At the top of a clear tube, this lid hangs a convex mirror over a camera and keeps it centred. The tube is 50 mm outside, its end bored to 46.4 mm for a depth of 13.4 mm, with holes for M3 × 10 screws on the left and right, 4.5 mm below its end. The mirror's back must lie 9 mm below the tube's end; from it rises a stub 15.95 mm across and 4 mm high, with an M4 thread for a 10 mm pan-head screw. Seen from a point on the axis 13.35 mm below the mirror's back, everything up to 30° above the horizon must stay clear, and stray reflections are unwelcome. A hand may press on top with 100 N. The need is 20 a year, indoors.

Centring decides the process. The spigot for the tube and the seat for the mirror's stub are turned in one chucking, so they share an axis. Black acetal turns cleanly, takes threads and reflects little.

The spigot is 46.3 mm across and 9 mm long, with a 1 mm rim that rests on the tube and passes the hand's load to it. Its lower face is level with the mirror's back, and from the viewpoint its chamfered edge stands 30.4° up, just clear of the view.

The stub's seat is 16 mm across and 4.2 mm deep, so the mirror seats on its back and not on the stub's end. A web of 2.6 mm remains under the M4 screw, whose head sinks into a 9 mm counterbore, 3.2 mm deep. The side holes are tapped M3 to 9.5 mm, enough for the 10 mm screws after the tube's wall.

The part in CadQuery (millimetres):

```python
"""Lid. Origin: on the tube's axis, level with the mirror's back, 9 mm below the tube's end; Z runs up."""

import cadquery as cq

PLAY = 0.2  # over the end of the mirror's stub
LEAD = 0.4  # lead-in and edge break
CLEAR = {2: 2.2, 2.2: 2.4, 2.5: 2.8, 2.9: 3.2, 3: 3.4, 4: 4.5}  # clearance holes
TUBE_D = 50
TUBE_SCREW = 4.5
TUBE_SEAT_D = 46.4
SPIGOT_D = TUBE_SEAT_D - 0.1
TUBE_THREAD_L, TUBE_DRILL_L = 9.5, 12
LID_H, LID_RIM_T, LID_BORE_D, LID_BORE_H = 10, 1, 9, 3.2
MIRROR_STUB_D = 16
MIRROR_STUB_H = 4


def turned(*corners):
    """A round piece, from the (radius, height) corners of its half section."""
    return cq.Workplane("XZ").polyline(corners).close().revolve(360, (0, 0, 0), (0, 1, 0))


def radial_threads(body, height):
    """Two M3 holes for the tube's screws."""
    for plane, x in (("YZ", SPIGOT_D / 2), ("ZY", -SPIGOT_D / 2)):
        side = cq.Workplane(plane, origin=(x, 0, height))
        body = body.copyWorkplane(side).cboreHole(2 * 1.25, 2 * 1.5, TUBE_THREAD_L, TUBE_DRILL_L)
    return body


spigot, under_rim, seat = SPIGOT_D / 2, LID_H - LID_RIM_T, MIRROR_STUB_D / 2
lid = turned((seat + LEAD, 0), (spigot - LEAD, 0), (spigot, LEAD), (spigot, under_rim), (TUBE_D / 2, under_rim), (TUBE_D / 2, LID_H),
             (LID_BORE_D / 2, LID_H), (LID_BORE_D / 2, LID_H - LID_BORE_H), (CLEAR[4] / 2, LID_H - LID_BORE_H), (CLEAR[4] / 2, MIRROR_STUB_H + PLAY),
             (seat, MIRROR_STUB_H + PLAY), (seat, LEAD))
lid = radial_threads(lid, under_rim - TUBE_SCREW)

result = lid
```
